To keep our robot off staircases, four distance sensors look at the floor ahead of it and behind it. Each needs a bracket: 800 a year.

The bracket stands on a horizontal plate whose top is 358 mm above the floor, on two M4 threads 24 mm apart. The sensor must look forward and 30 degrees below the horizontal. Its line of sight passes through a slot in the 4 mm plate, whose middle lies 53 mm ahead of the threads.

The sensor has a 10 mm round nose and two M3 ears, 28 mm apart, to its left and right. Its body extends 18 mm behind the mounting face. A sheet-metal floor lies 40 mm above the plate.

The robot needs 400 mm to stop and the sensor sees the floor some 600 mm beyond the castors, so a small error in angle is acceptable. Loads are negligible.

With almost no load and a fixed viewing angle, one bend does the job. The bracket is laser-cut from 2 mm aluminium 5052, 40 mm wide, and needs no coating.

The foot lies flat and has two 4.5 mm holes. The web leans forward 30 degrees from the vertical, so a sensor flat against its rear looks 30 degrees down. Its 10.5 mm hole sits 16 mm up the web, which brings the line of sight through the middle of the slot. Two 3.4 mm holes take the ears. The web ends about 24 mm above the plate, well under the sheet above.

A bend that is one degree out moves the spot on the floor by about 373 / sin² 30° × 0.0175 = 26 mm. Against the 200 mm between seeing and stopping that is little, so the angle needs no adjustment.

The model, in CadQuery:

```python
"""Drop bracket. It stands on z = 0 and looks to -y; the origin lies midway between the two M4 threads and 16 ahead of them."""

import math
import cadquery as cq

CLEAR = {3: 3.4, 4: 4.5, 5: 5.5, 6: 6.6}
BRACKET_T = 2
DROP_DIP = 30
DROP_UP = 16
SIDES = (-1, 1)


def sin(degrees):
    return math.sin(math.radians(degrees))


def cos(degrees):
    return math.cos(math.radians(degrees))


def both(*points):
    """Each point and its twin on the other side of x = 0."""
    return [(side * p[0], *p[1:]) for p in points for side in SIDES]


DROP_FACE = cq.Plane(
    origin=(
        0,
        -DROP_UP * sin(DROP_DIP) + BRACKET_T / 2 * cos(DROP_DIP),
        BRACKET_T / 2 + DROP_UP * cos(DROP_DIP) + BRACKET_T / 2 * sin(DROP_DIP),
    ),
    xDir=(0, -sin(DROP_DIP), cos(DROP_DIP)),
    normal=(0, cos(DROP_DIP), sin(DROP_DIP)),
)
DROP_FEET, DROP_EARS = both((12, 16)), [(0, -14), (0, 14)]


def drill(body, plane, points, d, depth):
    """Holes into the face that the plane lies on."""
    return body.copyWorkplane(cq.Workplane(plane)).pushPoints(points).hole(d, depth)


t, web = BRACKET_T, DROP_UP + 10
tip_y, tip_z = -web * sin(DROP_DIP), t / 2 + web * cos(DROP_DIP)
dy, dz = t / 2 * cos(DROP_DIP), t / 2 * sin(DROP_DIP)
corner = t / 2 * math.tan(math.radians((90 - DROP_DIP) / 2))

# the sheet, bent at an inside radius of t
bracket = (
    cq.Workplane("YZ")
    .polyline([
        (24, 0),
        (-corner, 0),
        (tip_y - dy, tip_z - dz),
        (tip_y + dy, tip_z + dz),
        (corner, t),
        (24, t),
    ])
    .close()
    .extrude(20, both=True)
    .edges(cq.selectors.NearestToPointSelector((0, corner, t)))
    .fillet(t)
    .edges(cq.selectors.NearestToPointSelector((0, -corner, 0)))
    .fillet(2 * t)
)
bracket = drill(bracket, cq.Plane.XY(origin=(0, 0, t)), DROP_FEET, CLEAR[4], t)
bracket = drill(bracket, DROP_FACE, DROP_EARS, CLEAR[3], t)
bracket = drill(bracket, DROP_FACE, [(0, 0)], 10.5, t)

result = bracket
```
